Four times a year we join a 2 mm upright rod to the underside of a 6 g display insect. Design the joining piece.

Zero is the insect's flat underside, a clear acrylic strip 7 mm wide. On its centreline is a 2.2 mm hole that can locate your piece. A pin already fills that hole from the other side and ends 1.27 mm below the surface; don't touch it, even if the strip is 8% thin. A bare conductor at up to 3.5 kV has its nearest edge 8 mm along the strip from the hole's centre, so nothing conductive here, and keep your distance.

The rod is glued in, and its end should sit 1.5 mm from the underside. The insect's weight hangs up to 25 mm off the rod's axis, and its body may be pushed sideways with 0.3 N, up to 5 mm above the underside. Keep the piece small and unobtrusive.

Acrylic suits this piece: it insulates, it nearly disappears against the clear strip, and it bonds to it with solvent cement. It is turned from bar.

The body is 5 mm in diameter and 6 mm long. That leaves 1 mm of strip on each side and 5.5 mm to the conductor. The off-centre weight gives only 0.06 × 25 = 1.5 N·mm and the push 0.3 × 5 = 1.5 N·mm, which the cemented shoulder carries easily.

A 2.1 mm pilot centres the piece in the hole. It is only 0.6 mm long, so 0.67 mm stays free to the pin; a strip 8% thin takes 0.2 mm of that. A 0.3 mm chamfer helps it in.

The rod's bore is 2.1 mm, for glue, and 4.5 mm deep, more than twice the rod's diameter, so the rod stands straight. Its floor sets the height, 1.5 mm from the underside. The bore has a 0.3 mm lead-in, and the outer rim is chamfered to match.

The part in build123d (millimetres):

```python
"""Stand socket, drawn upside down: z points down the rod, away from the insect.

Its shoulder, z = 0, is cemented to the strip's underside, located by the pilot; the rod stops on the floor of its bore.
"""

from build123d import *

PEG_D = 2  # the pin in the strip's hole
GLUE_GAP, KEEL_PLAY, LEAD_IN = 0.1, 0.2, 0.3  # the keel is the strip; its hole is wider than the pin by KEEL_PLAY
ROD_D = 2
SOCKET_D, SOCKET_L, SOCKET_DEPTH, PILOT_L = 5, 6, 4.5, 0.6  # the pilot ends short of the pin in the strip's hole, also in a thin strip

with BuildPart() as socket:
    Cylinder(SOCKET_D / 2, SOCKET_L, align=(Align.CENTER, Align.CENTER, Align.MIN))
    Cylinder((PEG_D + KEEL_PLAY - GLUE_GAP) / 2, PILOT_L, align=(Align.CENTER, Align.CENTER, Align.MAX))
    rims = socket.edges().filter_by(GeomType.CIRCLE).sort_by(Axis.Z)
    chamfer([rims[0], rims[-1]], LEAD_IN)
    with Locations((0, 0, SOCKET_L)):
        CounterSinkHole((ROD_D + GLUE_GAP) / 2, (ROD_D + GLUE_GAP) / 2 + LEAD_IN, SOCKET_DEPTH, counter_sink_angle=90)

result = socket.part
```
